On the side of a tilting arm hangs a small balance bar with two weights. Your plate holds that bar to the arm.

Origin: the upper of two M12 threads in the edge of the arm's root plate, x to the rear, z up. The lower thread is at (−12, −46). The bar lies against the plate's inner face and stays there for good. It is 62 mm wide, leans 3 degrees to the rear, and runs from a bolt centre at (−43, −352) up to about z = −101. Its front edge must stay free. A round weight of 96 mm sits on that bolt centre, on the plate's side of the bar.

Bar and weights come to about 6 kg and may hang in any direction as the arm turns over. Sixty a year, for a dusty welding shop.

Six kilos is 60 N, so strength hardly matters; the plate mainly has to reach from the bolts to the bar and stay stiff. Flat S235, 10 mm thick, does that, and one laser cut gives outline and holes.

The two holes are 13.5 mm for the M12 bolts, 48 mm apart. Two bolts keep the plate from turning when the arm goes over. Below them the front edge leans 3 degrees with the bar and laps it by about 25 mm. That leaves an edge to weld along and keeps the bar's front edge free.

The plate ends 52 mm above the weight's centre. With its corners rounded to 10 mm it clears the weight by 7 mm. The rear edge bulges out and tapers down to a 47 mm foot.

CAD program (CadQuery, mm):

```python
"""Balance plate, drawn flat: x to the rear, y up (the brief's z), its inner face on z = 0.

The origin is on the table's axis at the arm's underside, so the upper thread, the brief's origin, is at (439.4, 46.6).
"""

import math
import cadquery as cq


def sin(degrees):
    return math.sin(math.radians(degrees))


def cos(degrees):
    return math.cos(math.radians(degrees))


CLEAR = {3: 3.4, 4: 4.5, 5: 5.5, 6: 6.6, 8: 9, 10: 11, 12: 13.5, 16: 17.5}
SLOPE = 15  # the tilt axis rises toward the table
AXES_MEET_Z = 1000
HEAD_REACH = 955  # along the tilt axis, from the gear case to the table's axis
ARM_Z = 787
HUB_TO = 475
ROOT_T = 25
ROOT_TAPS = [(-47, ROOT_T / 2), (-95, ROOT_T / 2)]
BALANCE_T = 10
BALANCE_OUTLINE = [(395, 75), (398, -29), (415, -67), (405, -253), (452, -253), (520, -146), (546, -92), (493, -19), (480, 58)]


def side_view(head_y, head_z):
    """A point of the head's frame as (x, z) from the table's axis at the arm's underside."""
    along = HEAD_REACH - head_z
    return (
        along * cos(SLOPE) + head_y * sin(SLOPE),
        AXES_MEET_Z - ARM_Z - along * sin(SLOPE) + head_y * cos(SLOPE),
    )


BALANCE_SPOTS = [side_view(y, HUB_TO + z) for y, z in ROOT_TAPS]

radius = 10

result = (
    cq.Workplane("XY")
    .polyline(BALANCE_OUTLINE)
    .close()
    .extrude(BALANCE_T)
    .edges("|Z")
    .fillet(radius)
    .faces(">Z")
    .workplane(origin=(0, 0, 0))
    .pushPoints(BALANCE_SPOTS)
    .hole(CLEAR[12])
)
```
